Two of these plates per toy, so 200,000 a year, connect the ends of a row of three AAA cells to the leads. One touches a cell's plus pip. The other carries a soldered spring, 4.2 mm across, for a minus end.

Each stands on the floor of the cell well against its end wall. The cell's axis is 5.2 mm above the floor. At the plus end two plastic shoulders flank the axis, 4.4 mm apart and 6.3 mm high; the plate must sit between them, 0.5 mm behind their faces, which stand 0.9 mm off the wall. A slot of 3.2 by 0.6 mm leads through the 1.5 mm floor, and the lead, 0.9 mm over its insulation, is soldered behind it. The next contact starts 6.1 mm to one side of the axis. It carries 0.6 A, or 1.3 A if the motor stalls, and 4 N from the spring. Cells may leak.

Shoulders 0.9 mm off the wall and a contact 0.5 mm behind them leave 0.4 mm for the plate. I blank it from C260 brass, which solders and bends well, and plate it with nickel against corrosion.

A tongue 4.2 mm wide stands between the shoulders and covers the cell's axis. It is also just wide enough for the spring. Above the shoulders it widens to a bar of 9.6 mm, which ends 1.3 mm short of the next contact.

Below, a 3 mm tab passes the floor's slot and is bent over behind it. That holds the plate without a screw or rivet. A 1 mm eye in the tab takes the stripped end of the lead while it is soldered. One shape serves both ends of the row, so one die makes all of them.

The part in build123d (millimetres):

```python
"""Terminal contact."""

import math
from build123d import *

WALL = 1.5
CONTACT_T = 0.4
CONTACT_HIGH = 9
CONTACT_BAR = 2.3
CONTACT_TONGUE = 4.2
TAB_W, TAB_L, TAB_BEND_R, TAB_EYE_L, TAB_EYE_D = 3, 4.6, 0.3, 3, 1


def spot(axis, u, v, h):
    """The point at h along an axis; u and v are the other two coordinates, in the order x, y, z."""
    return Vector(*{"x": (h, u, v), "y": (u, h, v), "z": (u, v, h)}[axis])


def outline(points, place):
    """A closed wire through (u, v) corners; a third number rounds that corner."""
    corners, runs = [place(p[0], p[1]) for p in points], []
    for k, here in enumerate(corners):
        radius = points[k][2] if len(points[k]) > 2 else 0
        back, on = (corners[k - 1] - here).normalized(), (corners[(k + 1) % len(corners)] - here).normalized()
        half = math.radians(back.get_angle(on)) / 2
        reach = radius / math.tan(half)
        runs.append([here + back * reach, here + (back + on).normalized() * radius * (1 / math.sin(half) - 1), here + on * reach] if radius else [here])
    edges = []
    for run, following in zip(runs, runs[1:] + runs[:1]):
        edges += [Edge.make_three_point_arc(*run)] if len(run) == 3 else []
        edges.append(Edge.make_line(run[-1], following[0]))
    return Wire(edges)


def grown(points, by):
    """The same corners, moved outward."""
    way = math.copysign(1, sum(a[0] * b[1] - a[1] * b[0] for a, b in zip(points, points[1:] + points[:1])))
    out = []
    for a, p, b in zip(points[-1:] + points[:-1], points, points[1:] + points[:1]):
        come, go = Vector(p[0] - a[0], p[1] - a[1]).normalized(), Vector(b[0] - p[0], b[1] - p[1]).normalized()
        shift = Vector(come.Y + go.Y, -come.X - go.X) * (way * by / (1 + come.dot(go)))
        out.append((p[0] + shift.X, p[1] + shift.Y, *(max(r + by * way * math.copysign(1, come.cross(go).Z), 0.1) for r in p[2:])))
    return out


def prism(axis, points, start, end, draft=0, wire=outline):
    """An extrusion along an axis, true to size at its start and narrowing by the draft."""
    base = wire(points, lambda u, v: spot(axis, u, v, start))
    if not draft:
        return Solid.extrude(Face(base), spot(axis, 0, 0, end - start))
    tip = wire(grown(points, -abs(end - start) * math.tan(math.radians(draft))), lambda u, v: spot(axis, u, v, end))
    return Solid.make_loft([base, tip], ruled=True)


def peg(axis, at, d, start, end, draft=0):
    """A round pin or hole along an axis, d across at its start and narrowing by the draft."""
    plane = Plane(spot(axis, *at, start), x_dir=spot(axis, 0, 1, 0), z_dir=spot(axis, 0, 0, end - start))
    long = abs(end - start)
    return Solid.make_cone(d / 2, d / 2 - long * math.tan(math.radians(draft)), long, plane) if draft else Solid.make_cylinder(d / 2, long, plane)


TERMINAL_TABS = (0,)
TAB_BEND_L = WALL - TAB_BEND_R + math.pi / 2 * (TAB_BEND_R + CONTACT_T / 2)  # along a tab, to the end of its bend
TAB_END_Z, TAB_EYE_Z = (CONTACT_T + TAB_BEND_R + long - TAB_BEND_L for long in (TAB_L, TAB_EYE_L))


def contact_outline(places, tab):
    """A bar with a tongue at each place, which stands on the well's floor and ends in a flat tab."""
    half, w, t, low = max(places) + 4.8, TAB_W / 2, CONTACT_TONGUE / 2, CONTACT_HIGH - CONTACT_BAR
    tongues = [p for x in places for p in ((x - t, low), (x - t, 0), (x - w, 0), (x - w, -tab, 0.5), (x + w, -tab, 0.5), (x + w, 0), (x + t, 0), (x + t, low))]
    return [(-half, low, 0.5), *tongues, (half, low, 0.5), (half, CONTACT_HIGH, 1.5), (-half, CONTACT_HIGH, 1.5)]


def fitted_contact(places):
    """The plate, with its tabs passed through the floor and bent over behind it."""
    back = -WALL - CONTACT_T
    tab = [(0, 0), (back, 0, TAB_BEND_R + CONTACT_T), (back, TAB_END_Z), (-WALL, TAB_END_Z), (-WALL, CONTACT_T, TAB_BEND_R), (0, CONTACT_T)]
    with BuildPart() as contact:
        add(prism("z", contact_outline(places, 1), 0, CONTACT_T))
        add([prism("x", tab, x - TAB_W / 2, x + TAB_W / 2) for x in places])
    return contact.part


with BuildPart() as contact:
    add(fitted_contact(TERMINAL_TABS))
    add(peg("y", (0, TAB_EYE_Z), TAB_EYE_D, 0, -TAB_L), mode=Mode.SUBTRACT)

result = contact.part
```
